A gripper's guide sleeve passes up through a plain 14.2 mm hole in a robot bracket. We need the piece that clamps it there.

1. The sleeve has an M14 × 1 outside thread. Measured from the flange face that bears under the bracket, the thread runs from 2 to 19.5 mm.
2. The bracket is 3 to 6 mm thick.
3. A side knock on the gripper levers the flange against the bracket and pulls on this piece with up to 1.5 kN.
4. Fitters use an ordinary spanner and should not have to look which way up it goes.
5. It works indoors at up to 80 °C, sometimes in damp air.
6. Make 3,000 a year.

With a 6 mm bracket there is still 13.5 mm of sleeve above the plate, so height is not scarce. I make the nut 5 mm high. Less 0.3 mm of countersink at each end, 4.4 mm of thread carries the load. Taking half of that as metal in shear at 13 mm diameter gives about 90 mm², so 1.5 kN means 17 MPa on average, light work for brass.

The hexagon is 21 mm across flats. Its face bears on about 166 mm² round the countersink, or 9 MPa on average; even several times that at the loaded edge will not dent a metal bracket.

It is a slice of hexagon brass C360 bar, drilled, tapped and nickel plated against damp. Both ends have the same 30 degree corner chamfer and the same countersink, so it goes on either way up.

The part in build123d (millimetres):

```python
"""Nut."""

import math
from build123d import *

HEX_H = 8
HEX_Z = 63
SEAT_H = 7
EDGE = 0.3
STROKE = 15
MOUNT_THREAD = 14
SLEEVE_L = 23
NUT_AF = 21
NUT_H = 5
STEEP_CONE = 30
SPRING_Z = HEX_Z + HEX_H
SLEEVE_Z = SPRING_Z + SEAT_H + STROKE
ROD_TOP = SLEEVE_Z + SLEEVE_L


def tan(degrees):
    return math.tan(math.radians(degrees))


def corner_r(across_flats):
    return across_flats / 2 / math.cos(math.radians(30))


def hex_rim(across_flats, z0, z1, cone):
    """Half section of a hexagon's rim, upward, with its corners turned off."""
    face, tip = across_flats / 2 - 0.2, corner_r(across_flats) + 0.1
    rise = (tip - face) * tan(cone)
    return [(face, z0), (tip, z0 + rise), (tip, z1 - rise), (face, z1)]


def hex_bar(across_flats):
    with BuildPart() as bar:
        with BuildSketch():
            RegularPolygon(corner_r(across_flats), 6)
        extrude(amount=2 * ROD_TOP, both=True)
    return bar.part


thread = MOUNT_THREAD / 2
with BuildPart() as nut:
    with BuildSketch(Plane.XZ):
        Polygon(
            (thread, EDGE), (thread + EDGE, 0), *hex_rim(NUT_AF, 0, NUT_H, STEEP_CONE), (thread + EDGE, NUT_H), (thread, NUT_H - EDGE),
            align=None,
        )
    revolve(axis=Axis.Z)
    add(hex_bar(NUT_AF), mode=Mode.INTERSECT)

result = nut.part
```
